Each side of a robot's wrist has a row of three spur gears that carries a drive forward. The outer two sit on shafts; this part is the middle one and runs free on a fixed pin.

- Both neighbours have 52 teeth of module 1.25, a 20° pressure angle and a 10 mm face. Their shafts lie 135 mm apart, with the pin halfway.
- The pin carries one 6001 ball bearing (12 × 28 × 8). Seen from the wrist's middle, the bearing starts 2 mm beyond the inner end of the neighbours' teeth, and both end flush.
- Up to 7.4 N m passes through the row in either direction, at about 2,500 rpm, in an oil bath.
- The gear must not creep sideways off its bearing.
- Its flanks stay as hardened.
- Two per robot make 3,000 a year.

Half of 135 mm at module 1.25 gives 108 teeth for each pair, so the idler has 56. It is made of 16MnCr5, turned, hobbed and case-hardened, because every tooth is loaded on both flanks in each turn.

The tooth force is 7.4 / 0.0325 = 228 N at each neighbour. Both push the idler the same way, so its bearing takes 456 N, which a 6001 carries easily. One bearing is enough because its middle lies only 1 mm from the middle of the teeth.

The body is 10 mm wide, like the neighbours' faces. The bearing's seat takes 8 mm of that. The other 2 mm are a lip with a 24 mm bore, against which the outer ring stops. The seat is ground after hardening, 0.015 mm under the ring's 28 mm; that press fit holds the gear in place without a circlip.

The teeth are thinned by 0.06 module, which leaves room for distortion from the quench.

The model, in build123d:

```python
"""Idler."""

import math
from typing import NamedTuple
from build123d import *

UP = (0, 0, 1)
LEFT = (0, 1, 0)
FORE = (1, 0, 0)
LEAD_IN = 0.5
SNUG = 0.015  # off the seat of a ball bearing (N7)
BEARINGS = {"6001": (12, 28, 8), "6002": (15, 32, 9), "6005": (25, 47, 12), "6800": (10, 19, 5), "6801": (12, 21, 5), "6805": (25, 37, 7), "6713": (65, 80, 7)}
CIRCLIPS = {10: (9.6, 1, 14), 24: (22.9, 1.2, 29), 25: (23.9, 1.2, 30)}  # DIN 471: groove, thickness, outside
KEYS = {3: (10, 1.8), 4: (8, 2.5), 5: (20, 3), 6: (28, 3.5)}  # DIN 6885 A by width: length, depth in the shaft


class Gear(NamedTuple):
    module: float
    teeth: int
    start: float
    end: float

    @property
    def tip(self):
        return self.module * (self.teeth + 2)


WRIST_MODULE = 1.25
BACKLASH = 0.06
TEETH = {"J1": (22, 88), "J3": (18, 72), "wrist": (28, 52), "idler": 56}  # pinion, wheel


def plane(at, way):
    """The plane through a point that looks along way."""
    return Plane(at, x_dir=LEFT if abs(Vector(way).X) > 0.01 and abs(Vector(way).Y) < 0.01 else FORE, z_dir=way)


def polar(radius, degrees):
    return radius * math.cos(math.radians(degrees)), radius * math.sin(math.radians(degrees))


def outline(points, radius=0):
    """A closed sketch; a third number rounds that corner, radius the others."""
    with BuildSketch(mode=Mode.PRIVATE) as sketch:
        Polygon(*[p[:2] for p in points], align=None)
        for u, v, *own in points:
            if size := own[0] if own else radius:
                fillet(sketch.vertices().sort_by_distance((u, v, 0))[0], size)
    return sketch.sketch.face()


def revolved(profile, on=Plane.XY):
    """A solid turned from (radius, height) points about the plane's normal."""
    return on.location * Solid.revolve(Plane.XZ * outline(profile), 360, Axis.Z)


def slab(on, face, thickness):
    return Solid.extrude(on * face, on.z_dir * thickness)


def machine(cuts):
    """Takes holes, seats and pockets out of the part that is being built."""
    for cut in cuts:
        if cut.kind == "pocket":
            with BuildSketch(mode=Mode.PRIVATE) as sketch:
                if cut.size[1] > 2 * cut.radius:
                    RectangleRounded(*cut.size, cut.radius)
                else:
                    SlotOverall(*cut.size)
            add([slab(Plane(at, x_dir=cut.along, z_dir=cut.way), sketch.sketch.face(), -cut.depth) for at in cut.points], mode=Mode.SUBTRACT, clean=False)
            continue
        tool = revolved(cut.profile())
        add([plane(at, cut.way).location * tool for at in cut.points], mode=Mode.SUBTRACT, clean=False)


class Turned(NamedTuple):
    """A round piece that stands on z = 0. Outside and inside are steps of a diameter and a length."""
    outside: list
    inside: list = []
    cuts: list = []
    gear: Gear = None
    key: int = 0  # width of the keyway in the bore, or in the shaft if key_at is given
    key_at: float = 0
    circlips: tuple = ()  # where each groove starts
    grooves: list = []  # for an O-ring or a bore circlip: the diameter it is cut from, its root, start and width
    key_length: float = 0  # of a keyway that ends inside the bore
    ramp: float = 0  # the length of a cone in place of the first shoulder

    @property
    def length(self):
        return sum(length for _, length in self.outside)

    def diameter_at(self, z):
        return next(d for d, start, end in spans(self.outside) if start <= z <= end)


def spans(steps):
    """Diameter, start and end of each step."""
    z, found = 0, []
    for d, length in steps:
        found.append((d, z, z + length))
        z += length
    return found


def contour(steps, side, ramp=0):
    """The (radius, z) line of the steps, with every open corner broken; side is 1 outside and -1 in a bore."""
    points, beyond = [], -side * math.inf
    sizes = [beyond] + [d for d, _ in steps] + [beyond]
    for (d, start, end), before, after in zip(spans(steps), sizes, sizes[2:]):
        a, b = (min(LEAD_IN, side * (d - other) / 4, (end - start) * 0.3) for other in (before, after))
        points += [(d / 2 - side * a, start), (d / 2, start + a)] if a > 0 else [(d / 2, start)]
        points += [(d / 2, end - b), (d / 2 - side * b, end)] if b > 0 else [(d / 2, end)]
    if ramp:
        (first, shoulder), (second, _) = steps[:2]
        start = shoulder - ramp * (first > second)
        points = [p for p in points if p[1] < start] + [(first / 2, start), (second / 2, start + ramp)] + [p for p in points if p[1] > start + ramp]
    return points


def flank(module, teeth, count=5):
    """Radius and half angle along one flank of an involute tooth, from root to tip."""
    pitch, pressure = module * teeth / 2, math.radians(20)
    base, root, tip = pitch * math.cos(pressure), pitch - 1.25 * module, pitch + module
    involute = lambda radius: math.tan(angle := math.acos(min(base / radius, 1))) - angle
    half = (math.pi / 2 - BACKLASH) * module / (2 * pitch) + involute(pitch)
    start = max(base, root)
    radii = [root] * (root < base) + [start + (tip - start) * k / (count - 1) for k in range(count)]
    return [(r, math.degrees(half - involute(r))) for r in radii]


def toothed(gear):
    """The outline of a spur gear, with a tooth on the x axis."""
    side, edges, step = flank(gear.module, gear.teeth, 3), [], 360 / gear.teeth
    for k in range(gear.teeth):
        rising, falling = ([polar(r, k * step + way * half) for r, half in side] for way in (-1, 1))
        for points in (rising, falling):
            edges += [Edge.make_three_point_arc(*points[-3:])] + ([Edge.make_line(*points[:2])] if len(points) > 3 else [])
        edges += [Edge.make_line(rising[-1], falling[-1]), Edge.make_line(falling[0], polar(side[0][0], (k + 1) * step - side[0][1]))]
    return Face(Wire(edges))


def key_body(width, height):
    """A round-ended key, or its slot, that lies along z and rises from x = 0."""
    with BuildSketch(mode=Mode.PRIVATE) as sketch:
        SlotOverall(KEYS[width][0], width, rotation=90)
    return slab(Plane.YZ, sketch.sketch.face(), height)


def keyway_reach(bore, width):
    return bore / 2 + width - KEYS[width][1] + 0.3


def hub_keyway(bore, width, length):
    return Solid.make_box(keyway_reach(bore, width), width, length, Plane((0, -width / 2, 0)))


def ring_seat(sizes, tight=SNUG):
    _, outside, width = sizes
    return outside - tight, width


IDLER_GEAR = Gear(WRIST_MODULE, TEETH["idler"], 0, 10)
IDLER = Turned([(IDLER_GEAR.tip, 10)], [(24, 2), ring_seat(BEARINGS["6001"])], gear=IDLER_GEAR)
piece = IDLER

with BuildPart() as part:
    with BuildSketch(Plane.XZ):
        Polygon(*contour(piece.outside, 1, piece.ramp), *reversed(contour(piece.inside, -1) or [(0, 0), (0, piece.length)]), align=None)
        for z in piece.circlips:
            groove, thickness, _ = CIRCLIPS[round(piece.diameter_at(z))]
            with Locations((groove / 2, z)):
                Rectangle(2, thickness + 0.1, align=Align.MIN, mode=Mode.SUBTRACT)
        for mouth, root, z, width in piece.grooves:
            with Locations((mouth / 2, z + width / 2)):
                Rectangle(abs(mouth - root), width, mode=Mode.SUBTRACT)
    revolve(axis=Axis.Z)
    if piece.gear:
        extrude(toothed(piece.gear), piece.length, UP, mode=Mode.INTERSECT)
    if piece.key_at:
        add(Pos(round(piece.diameter_at(piece.key_at)) / 2 - KEYS[piece.key][1], 0, piece.key_at) * key_body(piece.key, piece.key), mode=Mode.SUBTRACT)
    elif piece.key:
        add(hub_keyway(piece.inside[0][0], piece.key, piece.key_length or piece.length), mode=Mode.SUBTRACT)
    machine(piece.cuts)

result = part.part
```
